- Left half of the box that carries motor and gears in a walking toy's body. The right half meets it on the middle plane.
- Datum: crank axis on that plane; (back, up) in mm.
- Crankshaft: 3.5 mm, greased, 84 rpm; parts on it end 7.1 from the plane.
- Two 3 mm cross shafts that must stay fixed: (0, 18), (10.5, 13.5).
- Gear pins 2 × 18: (−8.1, 8.1), (−10.3, 18.4), (−6.9, 27.8). Their gears end 4.1, 0 and 0 left of the plane.
- Upright motor, shaft down: 20 across, 15 over flats, 25 long, axis 6.9 forward, front face 42 up, nose 6, tail 10, tags 7.2 ahead of and behind the axis.
- Torso: 4.1 mm holes at (0, 45) and (0, 63), in a wall 10.3 out.
- Switch to back up: rear at (16.6, 26.6), with pins.
- Right half's wells for 2.6 × 8 tapping screws: (15.2, 6.3), (8.3, 27), (−21.6, 47.5).
- Leg levers swing beyond 10.2 out.
- Loads: 102 N on the crankshaft at 12.5 out, 82 N on the upper cross shaft.
- 120,000 a year.

This half fixes one end of every axis, so the gears' centre distances come from the mould. Nylon is chosen because the greased steel crankshaft can run in it directly and pressed shafts don't crack it. The nearer crank bearing, 2.35 mm long inside its lead-in, takes 102 × 21.2/17.4 = 124 N, or 15 MPa.

The two cross shafts are gripped by 2.92 mm bores, which keep them from turning or sliding. Bosses for the gear pins end 0.12 mm from each gear, so the gears can't wander. Every close bore has a lead-in for assembly.

The motor rests on a rib under its nose, and two more ribs bear on its flat, which stops it turning. Two 4 mm stubs hang the box in the torso. Two outside ribs pass over and under the switch's pins and hold it in place.

The walls are 1.3 mm and the half is 10 mm deep, just clear of the levers.

The part in build123d (millimetres):

```python
"""Gearbox left. x points to the toy's left from the middle plane, y back and z up; the crank axis is at y = 0, z = 82."""

import math
from build123d import *

X, Y, Z = Vector(1, 0, 0), Vector(0, 1, 0), Vector(0, 0, 1)
LEFT = (Y, Z, X)
UP = (X, Y, Z)
WALL = 1.3
RIB = 1.1  # at its tip
DRAFT = 0.6
LEAD_IN = 0.4  # the chamfer at the mouth of a bore
REACH = 40  # ribs, bosses and cutters are drawn this long, and end at the skin
PILOT_D, CLEAR_D, BOSS_D = 2.15, 2.9, 5.2
WELL_D, WELL_BORE = 8, 5.5
SPIGOT = 0.8  # a boss enters its well so far
SEAT = SPIGOT + WALL  # from the parting to the screw's head


def next_axis(at, distance, degrees):
    return at[0] + distance * math.cos(math.radians(degrees)), at[1] + distance * math.sin(math.radians(degrees))


HIP_Z = 100
CRANK_DROP = 18
LINK_AT = (10.5, -4.5)  # from the upper cross shaft to the lower
LINK_SHAFT_AT = (LINK_AT[0], HIP_Z + LINK_AT[1])
SWITCH_Z = 108.6
SWITCH_Y = 23
SWITCH_BODY = (12.7, 6.4, 6.7)
SWITCH_RIBS, SWITCH_RIB_X = (-2.7, 2.7), 7  # on the gearbox, over and under the pins; they hold the switch in its pocket
MODULE = 0.5
PINION_TEETH = 10
SECOND_TEETH = 30
THIRD_TEETH = 32
OUTPUT_TEETH = 36
THIRD_WAY, SECOND_WAY, CROWN_WAY = 135, 102, 70  # degrees from +y toward +z, each from the axis before
CRANK_AT = (0, HIP_Z - CRANK_DROP)
THIRD_AT = next_axis(CRANK_AT, MODULE * (OUTPUT_TEETH + PINION_TEETH) / 2, THIRD_WAY)
SECOND_AT = next_axis(THIRD_AT, MODULE * (THIRD_TEETH + PINION_TEETH) / 2, SECOND_WAY)
CROWN_AT = next_axis(SECOND_AT, MODULE * (SECOND_TEETH + PINION_TEETH) / 2, CROWN_WAY)
GEAR_HUB_D, GEAR_PIN_D, GEAR_PIN_LENGTH, END_PLAY = 4.2, 2, 18, 0.12
CROWN_PINION = (-7.2, -4.4)
SECOND_WHEEL, SECOND_PINION = (-7, -4.8), (-4.8, 0)
THIRD_WHEEL, THIRD_PINION = (-3.8, -1.4), (-1.4, 4.1)
IDLERS = [(CROWN_AT, CROWN_PINION[0], 0), (SECOND_AT, SECOND_WHEEL[0], SECOND_PINION[1]), (THIRD_AT, THIRD_WHEEL[0], THIRD_PINION[1])]
PRESS = 0.08
CRANK_RUN = 0.2  # the crankshaft runs in two nylon halves
CRANK_D = 3.5
COLLAR = (-7.1, -6.1, 5.6)
SHAFT_D = 3
MOTOR_FLATS = 15
MOTOR_LENGTH = 25
MOTOR_NOSE = (6, 1.6)
MOTOR_TAIL = (10, 2)
MOTOR_Z = CROWN_AT[1] + 14.2  # the motor's front face
MOTOR_TAG_Y = 7.2
BOX_HALF = 10
BOX_TOP = MOTOR_Z + MOTOR_LENGTH + 0.1 + WALL
BOX = [(-7.6, 70.7, 11), (7.6, 70.7, 11), (18.4, 84.5, 4), (18.4, 92, 4), (11.5, 103, 3), (11.5, 113.5, 3), (4.8, 119.5, 2),
       (4.8, BOX_TOP, 2), (-18.6, BOX_TOP, 2),
       (-18.6, 121.5, 10), (-20.3, 101, 8), (-18.6, 86, 10)]
BOX_SCREWS = [(15.2, 88.3), (8.3, 109), (-21.6, 129.5)]
TRUNNIONS, TRUNNION_D = [(0, 127), (0, 145)], 4
SHAFT_BOSSES = [((0, HIP_Z), SHAFT_D - PRESS, 2.6), (LINK_SHAFT_AT, SHAFT_D - PRESS, 4),
                (CRANK_AT, CRANK_D + CRANK_RUN, BOX_HALF + COLLAR[0] - 0.25)]  # place, bore and length


def spot(frame, across, along, out=0):
    return frame[0] * across + frame[1] * along + frame[2] * out


def outline(frame, corners, out, inset=0):
    """A closed outline of corners (across, along) or (across, along, radius), moved inward by inset."""
    flat = [Vector(c[0], c[1]) for c in corners]
    hand = math.copysign(1, sum(a.cross(b).Z for a, b in zip(flat, flat[1:] + flat[:1])))
    turns = []
    for before, here, after, corner in zip(flat[-1:] + flat, flat, flat[1:] + flat[:1], corners):
        u, v = (here - before).normalized(), (after - here).normalized()
        here = here + Vector(-u.Y - v.Y, u.X + v.X) * (hand * inset / (1 + u.dot(v)))
        bend = math.atan2(u.cross(v).Z, u.dot(v))
        radius = max(corner[2] - inset * hand * math.copysign(1, bend), 0.15) if len(corner) > 2 else 0
        reach = radius * math.tan(abs(bend) / 2)
        crown = here + (v - u).normalized() * (radius / math.cos(bend / 2) - radius)
        turns.append([spot(frame, p.X, p.Y, out) for p in ((here - u * reach, crown, here + v * reach) if radius else (here,))])
    edges = []
    for turn, following in zip(turns, turns[1:] + turns[:1]):
        if len(turn) > 1:
            edges.append(Edge.make_three_point_arc(*turn))
        edges.append(Edge.make_line(turn[-1], following[0]))
    return Wire(edges)


def block(frame, corners, start, stop, draft=DRAFT, inset=0):
    """An outline extruded from start to stop; it narrows toward stop by draft degrees, or widens if that is negative."""
    if not draft:
        return Solid.extrude(Face(outline(frame, corners, start, inset)), frame[2] * (stop - start))
    taper = abs(stop - start) * math.tan(math.radians(draft))
    return Solid.make_loft([outline(frame, corners, start, inset), outline(frame, corners, stop, inset + taper)], ruled=True)


def rectangle(a0, a1, b0, b1, radius=0):
    return [(a, b, radius) if radius else (a, b) for a, b in ((a0, b0), (a1, b0), (a1, b1), (a0, b1))]


def rod(frame, at, d, start, stop, draft=0):
    """A round feature along the pull, d across at start; it narrows toward stop by draft degrees."""
    plane, length = Plane(spot(frame, *at, start), z_dir=frame[2] * (stop - start)), abs(stop - start)
    if not draft:
        return Solid.make_cylinder(d / 2, length, plane)
    return Solid.make_cone(d / 2, d / 2 - length * math.tan(math.radians(draft)), length, plane)


def lead_in(frame, at, d, face, way, size=LEAD_IN):
    """The chamfer of a bore of d whose mouth is at face; way is 1 if the bore runs on along the pull, or -1."""
    return rod(frame, at, d + 2 * size + 0.2, face - way * 0.1, face + way * (size + 0.1), 45)


def turned(frame, at, profile):
    """A body of revolution about the pull through at; profile is (radius, out) or (radius, out, corner radius)."""
    radial = (frame[0] + frame[1] * 0.3).normalized()
    face = Face(outline((radial, frame[2], frame[1]), profile, 0))
    return Solid.revolve(face, 360, Axis((0, 0, 0), frame[2])).translate(spot(frame, *at))


def cut(*solids):
    """Takes solids out of the piece that is being built."""
    add(list(solids), mode=Mode.SUBTRACT)


def rib(frame, a0, a1, b0, b1, start=-1):
    """A rib that grows thicker from its tip at start to the wall that it stands on."""
    return block(frame, rectangle(a0, a1, b0, b1), start, REACH, -DRAFT)


def pilot(frame, at, start=-SPIGOT, stop=REACH + 1):
    """The hole in which a tapping screw forms its thread; its mouth is at start."""
    return rod(frame, at, PILOT_D, start - math.copysign(0.1, stop - start), stop, DRAFT)


def boss(frame, at, start=-SPIGOT):
    """A screw boss that stands on the wall, cored down to it."""
    return rod(frame, at, BOSS_D, start, REACH, -DRAFT) - pilot(frame, at, start)


def spigot(frame, at):
    """The end of a boss, which enters the other half's well and so lines the halves up."""
    return rod(frame, at, BOSS_D - 0.25, -SPIGOT, 0.5, -2) - pilot(frame, at)


def well(frame, at, start=0):
    """The outside of a sunk screw seat."""
    return rod(frame, at, WELL_D, start - 1, REACH, -DRAFT)


def well_bore(frame, at, start=0):
    """The inside of a sunk screw seat: room for the other half's spigot, the shank and the head."""
    seat, head = start + SEAT, WELL_BORE / 2
    return turned(frame, at, [(0, start - 2), (BOSS_D / 2 + 0.06, start - 2), (BOSS_D / 2 - 0.03, start + SPIGOT),
                              (CLEAR_D / 2, start + SPIGOT), (CLEAR_D / 2, seat),
                              (head, seat), (head + REACH * math.tan(math.radians(DRAFT)), seat + REACH), (0, seat + REACH)])


def gearbox_shape(frame, wall=0):
    return block(frame, BOX, 0, BOX_HALF - wall, inset=wall)


def motor_openings():
    """Half holes for the motor's nose and tail, and notches for its tags."""
    y = CROWN_AT[0]
    tags = [block(UP, rectangle(-1.4, 1.4, y + side * MOTOR_TAG_Y - 0.8, y + side * MOTOR_TAG_Y + 0.8), BOX_TOP - 2, BOX_TOP + 1, 0)
            for side in (1, -1)]
    return [rod(UP, (0, y), MOTOR_NOSE[0] + 0.1, MOTOR_Z - 3, MOTOR_Z + 1), rod(UP, (0, y), MOTOR_TAIL[0] + 0.1, BOX_TOP - 2, BOX_TOP + 1),
            *tags]


frame = LEFT

y = CROWN_AT[0]
thrust_faces = [(at, (left if frame is LEFT else -right) + END_PLAY) for at, right, left in IDLERS]
with BuildPart() as box:
    add([gearbox_shape(frame), *(rod(frame, at, WELL_D, 0, BOX_HALF, DRAFT) for at in BOX_SCREWS)])
    add([rod(frame, at, TRUNNION_D, BOX_HALF - 1, BOX_HALF + 1.8) for at in TRUNNIONS])
    add([block(frame, rectangle(10.5, SWITCH_Y - SWITCH_BODY[1] - 0.1, SWITCH_Z + z - WALL / 2, SWITCH_Z + z + WALL / 2), 0,
               SWITCH_RIB_X) for z in SWITCH_RIBS])
    with BuildPart(mode=Mode.SUBTRACT):
        add(gearbox_shape(frame, WALL))
        cut(*(rod(frame, at, GEAR_HUB_D, face, REACH, -DRAFT) for at, face in thrust_faces),
            *(rod(frame, at, d + 2 * WALL, BOX_HALF - long, REACH, -DRAFT) for at, d, long in SHAFT_BOSSES))
        cut(rib(frame, -20, 8, MOTOR_Z - 0.1 - RIB, MOTOR_Z - 0.1))  # carries the motor's nose
        cut(*(rib(frame, y - 5, y + 5, MOTOR_Z + z, MOTOR_Z + z + RIB, MOTOR_FLATS / 2 + 0.05) for z in (5, 19)))  # bear on its flats
        cut(*((boss if frame is LEFT else well)(frame, at) for at in BOX_SCREWS))
    cut(*(rod(frame, at, GEAR_PIN_D + 0.01, GEAR_PIN_LENGTH / 2 + 0.1, -1, -DRAFT) for at, _ in thrust_faces), *motor_openings())
    cut(*(lead_in(frame, at, GEAR_PIN_D + 0.1, face, 1) for at, face in thrust_faces))
    for at, d, long in SHAFT_BOSSES:
        cut(rod(frame, at, d, 5, 12), lead_in(frame, at, d, BOX_HALF - long, 1, 0.3))
        if at != CRANK_AT:
            cut(lead_in(frame, at, d, BOX_HALF, -1, 0.3))
    if frame is LEFT:
        add([spigot(frame, at) for at in BOX_SCREWS])
        cut(*(pilot(frame, at, stop=BOX_HALF - WALL) for at in BOX_SCREWS))
    else:
        cut(*(well_bore(frame, at) for at in BOX_SCREWS))

result = box.part
```
